Needed: the body of a driven wheel that runs on a greenhouse heating pipe and keeps a 260 kg cart from leaving it sideways. 200 a year.

Axial distances run outward from the wheel's inner face, which seats on a 32 mm spacer.
- Axle: 25 mm, ending at 53 mm. Key 8 x 7 x 40, centred at 26 mm. A 34 x 6 mm washer and an M10 cap screw close the axle's end.
- Tyre: nitrile rubber, 130 mm outside, 114 mm inside, from 11 to 63 mm, vulcanised on.
- Pipe: 51 mm in diameter, centred at 37 mm, up to 90 °C. The wheel guides against the pipe's inner side, and the other wheel on the axle does the same on its pipe.
- The cart may arrive 8 mm off line.
- On the headland the floor lies 95.5 mm below the axle.
- Load 1,275 N; torque 55 N m at peak.

Guidance, torque and a firm seat for the rubber decide this hub. It is turned from 6061-T6 bar and its keyway broached; 200 a year don't pay for a casting tool. Hard anodising protects the flange, which rubs on steel pipe. Bore and tyre seat stay bare.

The flange is 165 mm across, 13 mm clear of the floor. Its face is flat to 154 mm diameter, which leaves 4.4 mm of play to the pipe. Beyond that it leans back by 8 mm, so that a cart off line is steered on instead of climbing the pipe.

The tyre lies between the flange and a 122 mm lip, 4 mm wide, which hold it sideways as well as the bond does.

The bore is 53 mm long, level with the axle's end. A 96 mm recess outside it takes the washer and most of the screw's head. At peak torque the key presses with 4,400 N / (32 x 3) = 46 MPa, which the alloy bears easily.

The model, in CadQuery:

```python
"""Roller hub."""

import cadquery as cq

AXLE_D = 25
TREAD_D, TREAD_W, FLANGE_D, FLANGE_T = 130, 56, 165, 11
FLANGE_REACH, FLANGE_LEAD = 12, 8  # a flange is flat so far beyond the tread, then leans back as a lead-in
TYRE_BORE, LIP_D, LIP_T, HUB_BORE_L, HUB_POCKET = 114, 122, 4, 53, 96
KEYS = {14: (5, 5, 3, 2.3), 20: (6, 6, 3.5, 2.8), 25: (8, 7, 4, 3.3)}  # DIN 6885: width, height, depth in shaft and hub
TYRE_W = TREAD_W - LIP_T


def half_section(*points):
    """Half of a round piece about z, from (diameter, z) corners."""
    return cq.Workplane("XZ").polyline([(d / 2, z) for d, z in points]).close()


def hub_keyway(shaft, length):
    width, _, _, depth = KEYS[shaft]
    return cq.Workplane("XY").box(shaft / 2 + depth, width, length, centered=(False, True, False))


def roller_outside(tread):
    """Flange, its lead-in onto the pipe, and the tread or the tyre's lip."""
    end = FLANGE_T + TREAD_W
    return [
        (FLANGE_D - 2, 0),
        (FLANGE_D, 1),
        (FLANGE_D, FLANGE_T - FLANGE_LEAD),
        (TREAD_D + 2 * FLANGE_REACH, FLANGE_T),
        (tread, FLANGE_T),
        (tread, end - 1),
        (tread - 2, end),
    ]


def roller_inside():
    end = FLANGE_T + TREAD_W
    return [
        (HUB_POCKET + 2, end),
        (HUB_POCKET, end - 1),
        (HUB_POCKET, HUB_BORE_L),
        (AXLE_D + 2, HUB_BORE_L),
        (AXLE_D, HUB_BORE_L - 1),
        (AXLE_D, 1),
        (AXLE_D + 2, 0),
    ]


def make_roller_hub():
    """The tyre lies between its flange and a lip."""
    lip = FLANGE_T + TYRE_W
    hub = half_section(*roller_outside(LIP_D), *roller_inside()).revolve(360, (0, 0), (0, 1))
    tyre = half_section(
        (TYRE_BORE, FLANGE_T), (TREAD_D, FLANGE_T), (TREAD_D, lip), (TYRE_BORE, lip)
    ).revolve(360, (0, 0), (0, 1))
    return hub.cut(tyre).cut(hub_keyway(AXLE_D, HUB_BORE_L))


result = make_roller_hub()
```
